- Outermost layer of a transformer coil. It keeps the last 30 turns of soft aluminium wire in place in a short circuit, which throws them outward.
- Datum: the coil's lower end and the middle of its front. The coil is 276 high.
- Turns: from 25.5 to 250.5 high, 7.5 apart. Above and below them are insulating collars, flush with the wire.
- In each quarter the surface is taut over circles (x, y, radius), measured from the coil's axis, x to the side and y to the front or back: 40.5, 63.4, 48.5; 40.5, 73.1, 48.3; 48.4, 91.9, 39.1; 56.4, 111.4, 29.1; 64.9, 133.4, 16.6.
- Seven turns are lifted at the front over a length of 47, each on a pad 24 wide and 20 high. They are at heights 246.8 down to 111.8, every 22.5, and at -26, 0, 26 across, repeating. Terminals stand on them.
- Room at the sides: 9.4, mostly needed for cooling air.
- About 190 °C; varnished. 6,000 a year.

Air needs the side channel, so the wrap must be thin, yet it has to hold every turn. Glass tape, wound half lapped and under tension, does that in 0.5 mm and leaves 8.9 for air. The varnish then bonds it to the wire.

It is 264 high, starting 6 from each end of the coil. That laps it 19.5 onto each collar, so the end turns are tied to something that doesn't move.

The lifted turns have to come through. At each one the tape is parted round the pad, 25 x 21, which leaves 0.5 all round. A slot one turn high and 47 long clears the ramps, and the tape holds the wire again where it comes back down to the layer. The openings are staggered like the taps, so tape remains between them.

The part in FreeCAD (millimetres):

```python
"""Coil band. Ties down every turn of the last layer, and both collars. The tape is parted at each tap, and holds the lifted turn at both its roots.
Origin: on the coil's axis, level with the band's lower edge, which is 6 above the coil's lower end. The front faces -y."""

import math

import FreeCAD as App
import Part
from FreeCAD import Vector

LEG_W = 85
STACK = 120
WINDOW_H = 332
LAMINATE = 3.18  # 1/8 in glass polyester
YOKE_GAP = 2  # over the upper blocks: the yoke seats on the legs, and the tie rods draw the clamps down to the coils
BLOCK_H = 27
COIL_H = WINDOW_H - YOKE_GAP - 2 * BLOCK_H
PRIMARY_WIRE = (7.1, 5)
TURN_PITCH = 7.5
LAST_LAYER_TURNS = 30
OUTER_H = LAST_LAYER_TURNS * TURN_PITCH
OUTER_MARGIN = (COIL_H - OUTER_H) / 2  # the outer primary is shorter, and centred: on tap 1 it has no end thrust
BAR_T = 6.35
DUCT = BAR_T + LAMINATE
WEDGE_T = 6.35
TUBE_PLAY = 1
TUBE_R = 3
TUBE_STICK_D, CORNER_STICK_D = DUCT, 11.11  # 3/8 and 7/16 in
LAYERS = [
    ("tube", 2, None),
    ("inner secondary", 10, TUBE_STICK_D),  # turns 1 to 15 of the sheet
    ("outer secondary", 10, CORNER_STICK_D),  # turns 16 to 30
    ("barrier", 1.5, CORNER_STICK_D),
    ("inner primary", 11, None),  # turns 1 to 66 of the wire, in two layers
    ("outer primary", 11, CORNER_STICK_D),  # turns 67 to 126, in two more
    ("band", 0.5, None),  # glass tape, half lapped, over all the turns and onto both collars
]
BAND_INSET, BAND_PLAY = 6, 1  # from the coil's ends; round a tap


def coil_build():
    """The rounds (x, y, radius) over which each layer lies in one quarter of the coil, from its side to its front: inside and outside."""
    rounds, inside, outside = [(LEG_W / 2 + TUBE_PLAY - TUBE_R, STACK / 2 + WEDGE_T - TUBE_R, TUBE_R)], {}, {}
    for layer, build, stick in LAYERS:
        if stick:
            x, y, r = rounds[-1]
            rounds = [*rounds, (x + math.sqrt((stick - DUCT) * (2 * r + DUCT)), y + r + DUCT - stick / 2, stick / 2)]
        inside[layer] = rounds
        outside[layer] = rounds = [(x, y, r + build) for x, y, r in rounds]
    return inside, outside


def half_sizes(layers):
    """Half width and half depth of each layer."""
    return {layer: Vector(max(x + r for x, _, r in rounds), max(y + r for _, y, r in rounds), 0) for layer, rounds in layers.items()}


INNER_ROUNDS, OUTER_ROUNDS = coil_build()
OUTSIDE = half_sizes(OUTER_ROUNDS)
COIL_FRONT_Y = -OUTSIDE["outer primary"].y
TAP_REACH = 21
TAP_COUNT, TAP_TURNS, TAP_STAGGER = 7, 3, 26
TAP_PAD_W = 24
TAP_PAD_H = 20
TAP_PAD_T = 0.76
TAP_LIFT = TAP_PAD_T + PRIMARY_WIRE[1]  # a tapped turn is bent out over its pad, clear of its neighbours
TAP_LIFT_L = TAP_PAD_W + 4 * TAP_LIFT  # with its two ramps
TAP_Y = COIL_FRONT_Y - TAP_LIFT - TAP_REACH
TAPS = [((k % 3 - 1) * TAP_STAGGER, (LAST_LAYER_TURNS - k * TAP_TURNS - 0.5) * TURN_PITCH) for k in range(TAP_COUNT)]


def taut_outline(rounds):
    """What a turn encloses that is pulled tight over rounds: an arc on each, and straight from one to the next."""
    leaves = [
        math.atan2(v - y, u - x) - math.acos((r - s) / math.hypot(u - x, v - y))
        for (x, y, r), (u, v, s) in zip(rounds, rounds[1:])
    ]
    arcs = [
        Part.ArcOfCircle(Part.Circle(Vector(x, y, 0), Vector(0, 0, 1), r), start, end)
        for (x, y, r), start, end in zip(rounds, [0, *leaves], [*leaves, math.pi / 2])
    ]
    edges = [arc.toShape() for arc in arcs]
    for arc, following in zip(arcs, arcs[1:]):
        edges.append(Part.makeLine(arc.EndPoint, following.StartPoint))
    side, front = arcs[0].StartPoint, arcs[-1].EndPoint
    edges += [e.mirror(Vector(0, 0, 0), Vector(1, 0, 0)) for e in edges]
    edges.append(Part.makeLine(front, Vector(-front.x, front.y, 0)))
    edges += [e.mirror(Vector(0, 0, 0), Vector(0, 1, 0)) for e in edges]
    for x in (-side.x, side.x):
        edges.append(Part.makeLine(Vector(x, -side.y, 0), Vector(x, side.y, 0)))
    return Part.Face(Part.Wire(Part.sortEdges(edges)[0]))


def coil_layer(layer, height):
    """A ring between the layer's inner and outer outlines. The band lies tight on the wire all round."""
    up = Vector(0, 0, height)
    return taut_outline(OUTER_ROUNDS[layer]).extrude(up).cut(taut_outline(INNER_ROUNDS[layer]).extrude(up))


tape = coil_layer("band", COIL_H - 2 * BAND_INSET)
openings = []
for x, z in TAPS:
    for w, h in ((TAP_PAD_W + BAND_PLAY, TAP_PAD_H + BAND_PLAY), (TAP_LIFT_L, TURN_PITCH)):
        corner = Vector(x - w / 2, TAP_Y, OUTER_MARGIN - BAND_INSET + z - h / 2)
        openings.append(Part.makeBox(w, -TAP_Y, h, corner))
band = tape.cut(openings).removeSplitter()

result = band
Part.show(result)
```
